This piece is the bearing in each joint of a motorcycle chain. A pin turns inside it by up to 26° each time the joint enters or leaves a sprocket, and a roller turns on its outside.

Sizes, from the middle of its length:

- Pin: 4.51 mm in diameter, passing right through.
- Two side plates, 2.0 mm thick, with 6.35 mm holes. Their inside faces are at ±4.0 mm. The bushing must be fast in both.
- Roller: 6.6 mm bore, 7.6 mm long, between those plates.
- The next pair of plates has its inside faces at ±6.15 mm. They swing past the bushing's ends.

The pin presses on it with up to 3.6 kN. Oil is scarce and grit gets in. The chain is scrapped when pin and bushing together have worn by 0.25 mm. Play in the bore adds to the chain's length, so keep it small and even. Volume: 36.6 million a year.

Wear decides the material: case-hardening steel 16MnCr5 at about 60 HRC, with a case 0.2 mm deep. That is more than its half share of the 0.25 mm wear, and the core stays tough for pressing.

It is cold extruded without a seam, so the bearing is unbroken, and then ground on the outside only.

- **Outside, 6.4 mm:** 0.05 mm tight in the plates, with 0.2 mm of play under the roller. One diameter does both jobs and passes straight through a centreless grinder.
- **Bore, 4.62 mm:** 0.11 mm of play on the pin. The formed bore varies by ±0.03 mm, so a smaller nominal size would risk stiff joints, and a larger one lengthens the chain. The model shows the bore as it is in the chain. Each plate squeezes it by about 0.03 mm, so the last 2 mm at each end must be formed that much wider, at 4.65 mm, and the plates press it straight. Formed straight, it would leave the pin only 0.08 mm of play at the ends.
- **Length, 12.0 mm:** flush with the outsides of its plates, 0.15 mm clear of the next pair at each end. The pressure on the pin is 3,600 / (4.51 × 12) = 67 MPa.
- **Ends:** a 0.3 mm chamfer outside leads each end into its plate.

The model, in FreeCAD:

```python
"""Bushing."""

import FreeCAD as App
import Part
from FreeCAD import Vector

INNER_WIDTH = 8.0  # 7.94 at least
PLATE_T = 2.0
BUSHING_D, BUSHING_BORE = 6.4, 4.62  # seamless; the bore as it is once the plates are pressed on
BUSHING_L = INNER_WIDTH + 2 * PLATE_T
LEAD_IN = 0.3  # chamfer on every end that is pressed in

base = Vector(0, 0, -BUSHING_L / 2)
body = Part.makeCylinder(BUSHING_D / 2, BUSHING_L, base)
rims = [e for e in body.Edges if isinstance(e.Curve, Part.Circle)]
body = body.makeChamfer(LEAD_IN, rims)
bore = Part.makeCylinder(BUSHING_BORE / 2, BUSHING_L, base)

result = body.cut(bore)
Part.show(result)
```
